- Low shelf at the tail of a drawing robot, underside 11 mm above the paper. It carries the cells and the rear ball.
- Datum: middle of the axle line, x rearward, y right.
- Battery holder, 62 wide x 15.4 deep, stands on it from x 23.3 and must lift out by hand.
- Ball castor: 9.8 mm split stem at x 50, y 0.
- Side walls, 3 mm, at y ±54.5 to ±57.5, each with a slot open to the rear from x 49.5.
- Back plate at x 20.2 to 23.2, with an opening 35.2 wide and 2.91 high. Its floor is only a 3 mm ledge at each end; the 29.2 mm between them are open below for cables.
- Wheel covers, 3 mm, inner faces at y ±62, each with a slot from x 47 to 56.7; they must hook on.
- Wheels, 81 mm, turn between walls and covers at y ±58.5 to ±61.5; at the shelf's height they reach back to x 30.6.
- Loads: 30 N down through the holder at x 31.5; 20 N at x 50, y 32.5.
- Volume 3,000 a year; assembled without glue or screws.

The walls hold this shelf only behind x 49.5, yet the cells press at x 31.5. A 35 mm tongue through the back plate therefore supports the front edge.

With the castor on the paper, the tongue takes 30 x 18.5 / 28.3 = 20 N. It bears on 2.9 mm of each ledge, at 20 / (2 x 2.9 x 3) = 1.1 MPa. The bending moment under the cells is 20 x 9.8 = 196 N mm. If only 27 mm of width beside the finger hole works, that is 196 / 40 = 5 MPa, well inside what 3 mm MDF carries.

The piece is laser-cut, since all its joints lie in its own plane:
- Slots 2.91 mm wide, open to the front, lap the walls as the shelf slides in from behind.
- A hook outside each wall goes through the cover's slot and catches 1.5 mm behind it.
- A 10 mm hole takes the castor's stem and leaves 4 mm of board to the rear edge.
- A second 10 mm hole, the finger hole, is too narrow for most fingers, which are 12 mm or more; a pencil through it pushes the holder up. A hand lifts the holder by its upper 36 mm, which stand free above the robot's main base.

The part in FreeCAD (millimetres):

```python
"""Rear base. x and y run from the middle of the axle line; z = 0 is the shelf's underside, 29.5 below that line."""

from math import hypot
import FreeCAD as App
import Part
from FreeCAD import Vector

T = 3  # white-faced MDF
GRIP = 0.09  # fixed slots are this much tight
SLOT = T - GRIP
END_PLAY = 0.2  # along a tab
SHAFT_L = 10
FLAT_L = 6
INNER = 54.5  # centre to the inner face of a side
WHEEL_Y = INNER + SHAFT_L - FLAT_L
COVER_Y = WHEEL_Y + T + 0.5
BACK_X = 21.7  # middle of the back plate
BACK_FACE = BACK_X + T / 2
REAR_LAP_X = 49.5
COVER_SLOT_X = (47, 56.7)
REAR_EDGE, REAR_PRONG_X = 59, 39
REAR_HOOK_X, REAR_HOOK_GAP, REAR_HOOK_OUT, REAR_HOOK_R = (48.3, 58.2), 3.8, 6, 4
KEY_HALF = 17.5
KEY_L = 6
CASTOR_X = 50
FINGER_HOLE, FINGER_HOLE_D = (30, -14.6), 10  # to push the holder up
CASTOR_HOLE_D = 10


def corners(shape, *points):
    """The upright edges at these points of the plan."""
    return [e for e in shape.Edges
            if any(hypot(e.CenterOfMass.x - x, e.CenterOfMass.y - y) < 0.01 for x, y in points)]


side_mid, hook_rear = INNER + T / 2, COVER_SLOT_X[1] - END_PLAY / 2
hook_top = COVER_Y + REAR_HOOK_OUT
plan = [
    (BACK_FACE - KEY_L, 0),
    (REAR_EDGE, 0),
    (REAR_EDGE, COVER_Y),
    # Hook for the cover
    (hook_rear, COVER_Y),
    (hook_rear, COVER_Y + REAR_HOOK_GAP),
    (REAR_HOOK_X[1], COVER_Y + REAR_HOOK_GAP),
    (REAR_HOOK_X[1], hook_top),
    (REAR_HOOK_X[0], hook_top),
    (REAR_HOOK_X[0], COVER_Y),
    (REAR_PRONG_X, COVER_Y),
    # Slot for the side
    (REAR_PRONG_X, side_mid + SLOT / 2),
    (REAR_LAP_X, side_mid + SLOT / 2),
    (REAR_LAP_X, side_mid - SLOT / 2),
    (BACK_FACE, side_mid - SLOT / 2),
    # Tongue through the back plate, which carries the shelf's front edge
    (BACK_FACE, KEY_HALF),
    (BACK_FACE - KEY_L + 1, KEY_HALF),
    (BACK_FACE - KEY_L, KEY_HALF - 1),
]
outline = Part.makePolygon([Vector(x, y, 0) for x, y in plan + plan[:1]])
half = Part.Face(outline).extrude(Vector(0, 0, T))
half = half.makeFillet(REAR_HOOK_R, corners(half, (REAR_HOOK_X[0], hook_top)))
half = half.makeFillet(0.8, corners(half, (REAR_HOOK_X[1], hook_top)))

rear = half.fuse(half.mirror(Vector(0, 0, 0), Vector(0, 1, 0))).removeSplitter()
rear = rear.cut(Part.makeCylinder(CASTOR_HOLE_D / 2, T + 2, Vector(CASTOR_X, 0, -1)))
rear = rear.cut(Part.makeCylinder(FINGER_HOLE_D / 2, T + 2, Vector(*FINGER_HOLE, -1)))

result = rear
Part.show(result)
```
